This part ties the left edge of a backplane circuit board to its card cage, and earths it. 600 are needed a year.

Datum: centre of the board's fixing hole, on the board's rear face.

- **Board:** 2 mm thick, hole 3.2 mm, with a tinned earth land round it. The part bears on this land.
- **Standoff:** its M3 stud comes through the hole and reaches 4 mm behind the board. Tightening it must clamp the board.
- **Cage screw:** M4, parallel to the board and to its side edge. Its axis crosses the hole's axis 6.5 mm behind the board. It may pass right through.
- **Room:** 13 mm behind the board; 6 mm from the hole's axis towards the cage wall.
- **Load:** up to 75 N along the hole's axis, when a plug is pushed in.
- **Air:** clean and dry, 5 to 50 °C.

Two threads must cross at right angles in one small conducting piece. Free-cutting brass suits this: it taps cleanly, and nickel plating keeps the earth contact sound.

The part is an 11.5 mm length of 10 mm square bar, whose four sides need no machining but the cross hole. One lathe set-up faces and turns a boss of 7.5 x 1.5 mm and taps the M3 hole, which keeps the bearing face square to the thread. The boss also sets the height: 1.5 + 5 puts the middle of the square body on the cage screw's axis, 6.5 mm behind the board. The M4 hole is then drilled and tapped through in a jig, with 3 mm of brass left on either side.

The M3 hole runs into the cross hole 4.5 mm down. The stud reaches 4 mm, so it has 1.3 diameters of thread and stays 0.5 mm clear of the M4 screw. The block is 11.5 mm deep overall and reaches 5 mm towards the cage wall.

The model, in CadQuery:

```python
"""Mounting block. Origin on the boss's face, which bears on the board."""

import cadquery as cq

MOUNT_M = 3
BLOCK, BLOCK_M, BOSS_D, BOSS_H = 10, 4, 7.5, 1.5

boss = cq.Workplane("XY").circle(BOSS_D / 2).extrude(-BOSS_H)

# tapped M4 for a screw of the card cage
cross_hole = (
    cq.Workplane("XZ", origin=(0, 0, -BOSS_H - BLOCK / 2))
    .circle(BLOCK_M / 2)
    .extrude(BLOCK / 2, both=True)
)

block = (
    cq.Workplane("XY", origin=(0, 0, -BOSS_H - BLOCK / 2))
    .box(BLOCK, BLOCK, BLOCK)
    .union(boss)
    .cut(cross_hole)
    .faces(">Z")
    .workplane(origin=(0, 0, 0))
    .hole(MOUNT_M, BOSS_H + BLOCK / 2)  # tapped M3 for the standoff
)

result = block
```
